An electric screw actuator raises the neck of a small robot by pulling on it. Its rear end needs an anchor on the chassis: this part.

- Base: a level aluminium floor 4 mm thick, with two 5.5 mm holes in line with the pull, 8 mm ahead of and behind the pin; screws come from below.
- Pin: 6 mm, crosswise, 24 mm above the floor. The actuator swings about it by 2 degrees each way.
- The actuator's clevis has a slot 10.4 mm wide, which is open for 15 mm from the pin's centre toward the actuator. The clevis reaches 9 mm below the pin.
- Pull: up to 500 N, nearly level, always in the same direction; it comes on at every change of posture.
- Little play at the pin, since the neck's position is measured in the actuator.

One robot has one; 20 are built a year.

The pull acts 24 mm above the floor, so the lug must resist 500 x 24 = 12 Nm of tipping. The shape follows from that: a small eye on top of a foot that is long in the pull's direction.

It is milled from 10 mm 6061 flat bar, which fills the 10.4 mm clevis with 0.2 mm on each side. The eye has a 10 mm radius, and the flanks widen from it to the foot. At the clevis's lower edge, 9 mm below the pin, they reach 13.7 mm out and so keep 1.3 mm to the slot's end with the clevis level, and 0.8 mm even if it dips 2 degrees toward the actuator. Its hole is reamed to 6 mm for a close pin; the bearing pressure is 500 / 60 = 8 MPa.

The foot is 28 mm long. Tipping about its edge, the farther screw sits 22 mm away and takes about 510 N, which is little for M5. Both threads are tapped 11 mm deep into the foot from below, so no flange is needed beside the clevis. At the floor, with the threaded holes taken off, bending is about 12,000 / 1,120 = 11 MPa.

CAD program (CadQuery, mm):

```python
"""Actuator lug, drawn upside down: the pin's centre is the origin, the floor lies at y = 24, and x runs along the pull."""

from math import atan2, cos, degrees, hypot, radians, sin, tan
import cadquery as cq

TRAY_Z = -144
TRAY_T = 4
LEVER_T = 10
EYE_R = 10
PIN_D = 6
LUG_Z = -116
LUG_HALF = 14
LUG_BOLT_Y = 8
SIDES = (-1, 1)
TAP_DRILL = {2: 1.6, 2.5: 2.05, 3: 2.5, 4: 3.3, 5: 4.2, 6: 5, 10: 9}
THREAD_PITCH = {2: 0.4, 2.5: 0.45, 3: 0.5, 4: 0.7, 5: 0.8, 6: 1, 10: 1}


def polar(r, angle):
    return r * cos(radians(angle)), r * sin(radians(angle))


def tapped(at, m, deep):
    """A metric thread: blind and so deep."""
    r = TAP_DRILL[m] / 2
    drilled = deep + 3 * THREAD_PITCH[m]
    return (
        cq.Workplane("XY", origin=at)
        .polyline([(0, 0), (m / 2, 0), (m / 2, -deep), (r, -deep), (r, -drilled), (0, -drilled - r / tan(radians(59)))])
        .close()
        .revolve(360, (0, 0), (0, 1))
    )


LUG_REACH = LUG_Z - TRAY_Z - TRAY_T
reach = LUG_REACH
half = LUG_HALF
shoulder = 14

slant = degrees(atan2(reach - shoulder, half)) - degrees(atan2((hypot(half, reach - shoulder) ** 2 - EYE_R ** 2) ** 0.5, EYE_R))
touch = polar(EYE_R, slant)
part = (
    cq.Workplane("XY")
    .moveTo(*touch)
    .lineTo(half, reach - shoulder)
    .lineTo(half, reach)
    .lineTo(-half, reach)
    .lineTo(-half, reach - shoulder)
    .lineTo(-touch[0], touch[1])
    .threePointArc((0, -EYE_R), touch)
    .close()
    .extrude(LEVER_T / 2, both=True)
    .faces(">Z")
    .workplane(origin=(0, 0, 0))
    .hole(PIN_D)
)
for s in SIDES:
    part = part.cut(tapped((s * LUG_BOLT_Y, LUG_REACH, 0), 5, 11))

result = part
```
